- Job: closes the rear of a 25 mm gearbox and carries the 54 g motor. 200,000 a year.
- Datum: the face against the motor, z = 0, on the motor axis; mm.
- Motor: centring boss 6.31 across. Its pinion, 5.65 across, is already fitted when the plate goes on. Two M2 × 3 screws, heads 4 across, enter the motor at radius 8.5, at 32° and 212°.
- Housing tube: 25 outside, 23.2 bore, seam at z = 4.6.
- Two M2 screws arrive from the gearbox side at (±8.5, 0). Their tips reach z = 0.8 and they clamp the whole box.
- Two gear pins, 1.97 thick, at (±3.2, 5.89), end at z = 1.3. Each pushes sideways with up to 100 N.
- The parts stacked on the pins need stops at z = 3.65. A 9.2 wheel turns about one pin between z = 3.8 and 4.8. A second turns about the other pin between z = 5.6 and 6.6, and end play can bring it down to 5.45.

One face has to locate motor, pins and tube together, so the plate is a zinc die casting whose lip, motor pilot, pin holes and threads are all cut in one set-up.

The 6.35 pilot hole centres the boss and still passes the pinion with 0.35 to spare all round. The floor is 2 mm thick, with 1 mm left under the motor screws' heads. These sit in 4.3 recesses.

Both wheels reach 11.3 from the axis, where a full locating lip would foul them. The lip therefore runs round only the half away from the pins, and joins two lugs. The lugs rise to z = 5.5, which gives the M2 clamping screws about 4.5 mm of thread.

The pin bosses end at z = 3.65 as thrust stops. Each pin enters by 2.35 mm and bears on about 1.85 of it, so 100 N gives 27 MPa. Countersinks guide the pins in blind. Two cored 3.2 holes also pass through the floor.

The model, in OpenSCAD:

```openscad
// Rear plate. The face that lies on the motor is on z = 0, the gear room above it.

$fn = 96;
eps = 0.01;

SLIP = 0.04;  // between machined faces
END_PLAY = 0.15;  // at each end of a shaft or a stack of gears
FILM = 0.05;  // between two gears on one pin
LEAD = 0.3;  // lead-in chamfers
EDGE = 0.1;  // broken edges
CAST_DRAFT = 3;
RIM_DRAFT = 1;
CAST_FILLET = 0.4;
BOX_D = 25;
BOX_L = 23;
REAR_RIM = 4.6;
SLEEVE_BORE = 23.2;
LIP_D = SLEEVE_BORE - SLIP;
LIP_H = 0.9;
ROOM_D = 21.2;  // inside the lips
REAR_ROOM_D = 22.9;  // where the first wheel passes
REAR_FLOOR = 2;
HOLE_PITCH = 17;  // of the two M3 mounting holes in the gearbox's front face; the screws here keep it
SCREW_D = 2;
SCREW_HOLE = 2.4;
SCREW_BOSS_D = 4.2;
MOTOR_SCREW_ANGLE = 148;
MOTOR_SCREW_SEAT = 1;  // zinc under the head
MOTOR_RECESS_D = 4.3;
PILOT_D = 6.35;  // centres the motor by its boss
RELIEF_D = 3.2;  // cored holes in line with those M3 holes
PIN_BOSS_D = 3.3;
PIN_D = 2;
PIN_RADIUS = 6.7;
PIN_GAP = 6.4;
PIN_A = [-PIN_GAP / 2, sqrt(pow(PIN_RADIUS, 2) - pow(PIN_GAP / 2, 2))];
PIN_B = [PIN_GAP / 2, PIN_A[1]];
STAGE = 2;
SHORT_GEAR_L = 2 * STAGE - FILM;
LONG_WHEEL = 2;
LONG_PINION = 4.4;
LONG_GEAR_L = LONG_PINION + LONG_WHEEL;
GEAR_5_Z = 2.9;
GEAR_4_Z = GEAR_5_Z + LONG_PINION - 2 * END_PLAY;
GEAR_2_Z = GEAR_4_Z + LONG_GEAR_L + FILM;
GEAR_3_Z = GEAR_4_Z + LONG_PINION - END_PLAY;
GEAR_1_Z = GEAR_3_Z + 2 * STAGE;
SPACER_L = GEAR_1_Z - GEAR_2_Z;
SPACER_Z = [GEAR_4_Z - END_PLAY - SPACER_L, GEAR_2_Z + SHORT_GEAR_L + END_PLAY];
REAR_BOSS_H = BOX_L - (SPACER_Z[1] + SPACER_L);
SCREW_SPOTS = [[HOLE_PITCH / 2, 0], [-HOLE_PITCH / 2, 0]];
MOUNT_SPOTS = [[0, HOLE_PITCH / 2], [0, -HOLE_PITCH / 2]];

rim = BOX_D / 2;
room = REAR_ROOM_D / 2;
seat = PILOT_D / 2;
top = REAR_RIM + LIP_H;

function polar(radius, angle) = [radius * cos(angle), radius * sin(angle)];

// Two spots across the axis from each other.
function opposite(radius, angle) = [polar(radius, angle), polar(radius, angle + 180)];

function lean(height, angle) = height * tan(angle);

function unit(v) = v / norm(v);

function xy(p) = [p[0], p[1]];

// Points of an arc of radius r in corner p, between the directions u and v of its sides
function arc(p, u, v, r, steps = 12) =
    let (half = acos(u * v) / 2,
         centre = p + unit(u + v) * r / sin(half),
         from = p + u * r / tan(half) - centre,
         to = p + v * r / tan(half) - centre,
         sweep = 180 - 2 * half)
    [for (i = [0 : steps])
        centre + (from * sin(sweep * (1 - i / steps)) + to * sin(sweep * i / steps)) / sin(sweep)];

// A face through corners [u, v]. A third number rounds that corner or, if negative, chamfers it.
module outline(corners) {
    n = len(corners);
    polygon([
        for (i = [0 : n - 1])
            let (p = xy(corners[i]),
                 u = unit(xy(corners[(i + n - 1) % n]) - p),
                 v = unit(xy(corners[(i + 1) % n]) - p),
                 size = len(corners[i]) == 3 ? corners[i][2] : 0)
            each size > 0 ? arc(p, u, v, size)
               : size < 0 ? [p - size * u, p - size * v]
               : [p]
    ]);
}

// A drafted boss or core pin: d across at z0, narrowing toward z1 (widening, if the draft is negative). root: a fillet at its foot.
module cone(d, z0, z1, draft, root = 0) {
    foot = root > 0
        ? [[0, z0 - root], [d / 2 + root, z0 - root], [d / 2 + root, z0], [d / 2, z0, root]]
        : [[0, z0], [d / 2, z0]];
    rotate_extrude()
        outline(concat(foot, [[d / 2 - lean(z1 - z0, draft), z1], [0, z1]]));
}

// A through hole from height z down, with a broken edge
module countersunk_hole(d, z) {
    translate([0, 0, -eps])
        cylinder(h = z + 2 * eps, d = d);
    translate([0, 0, z - 2 * EDGE])
        cylinder(h = 2 * EDGE + eps, r1 = d / 2, r2 = d / 2 + 2 * EDGE + eps);
}

// Half a lip with the two screw lugs; the wheels take the room of its other half
module lip() {
    low = REAR_FLOOR - eps;
    high = top + eps;
    low_lean = lean(low - REAR_FLOOR, CAST_DRAFT);
    high_lean = lean(high - REAR_FLOOR, CAST_DRAFT);

    intersection() {
        union() {
            rotate([0, 0, 180])
                rotate_extrude(angle = 180)
                    polygon([[ROOM_D / 2 + low_lean, low], [rim, low],
                             [rim, high], [ROOM_D / 2 + high_lean, high]]);

            for (side = [0, 1])
                mirror([side, 0, 0]) {
                    hull()
                        for (x = [HOLE_PITCH / 2, BOX_D / 2])
                            translate([x, 0, low])
                                cylinder(h = high - low, r1 = SCREW_BOSS_D / 2 - low_lean, r2 = SCREW_BOSS_D / 2 - high_lean);
                    lug_corner(low, high);
                }
        }
        rotate_extrude()
            outline([[0, 0], [LIP_D / 2, 0], [LIP_D / 2, top, -LEAD], [0, top]]);
    }
}

// The inner corner between lug and lip, rounded more and more by the draft
module lug_corner(low, high) {
    y = -SCREW_BOSS_D / 2;
    corner = [sqrt(pow(ROOM_D / 2, 2) - y * y), y];
    into_lug = [0, 0.5];
    into_lip = 0.5 * unit(corner);

    difference() {
        translate([0, 0, low])
            linear_extrude(high - low)
                polygon([corner, corner + into_lip, corner + into_lip + into_lug, corner + into_lug]);
        translate([corner[0], corner[1], REAR_FLOOR])
            cylinder(h = high + eps - REAR_FLOOR, r1 = 0, r2 = lean(high + eps - REAR_FLOOR, CAST_DRAFT));
    }
}

difference() {
    union() {
        lip();
        rotate_extrude()
            outline([[seat, 0, -LEAD], [rim - lean(REAR_RIM, RIM_DRAFT), 0, 2 * EDGE], [rim, REAR_RIM, -EDGE],
                     [room + lean(REAR_RIM - REAR_FLOOR, 2 * RIM_DRAFT), REAR_RIM], [room, REAR_FLOOR, CAST_FILLET], [seat, REAR_FLOOR]]);
        for (spot = [PIN_A, PIN_B])
            translate(spot)
                cone(PIN_BOSS_D + 2 * EDGE, REAR_FLOOR, REAR_BOSS_H, CAST_DRAFT, CAST_FILLET);
    }

    for (spot = [PIN_A, PIN_B])
        translate(spot)
            countersunk_hole(PIN_D, REAR_BOSS_H);

    for (spot = SCREW_SPOTS)
        translate(spot)
            countersunk_hole(SCREW_D, top);

    for (spot = opposite(HOLE_PITCH / 2, 180 - MOTOR_SCREW_ANGLE))
        translate(spot) {
            cone(SCREW_HOLE, -eps, MOTOR_SCREW_SEAT + eps, -CAST_DRAFT);
            cone(MOTOR_RECESS_D, MOTOR_SCREW_SEAT, REAR_FLOOR + CAST_FILLET, -CAST_DRAFT);
        }

    for (spot = MOUNT_SPOTS)
        translate(spot)
            cone(RELIEF_D, -eps, REAR_FLOOR + eps, -CAST_DRAFT);
}
```
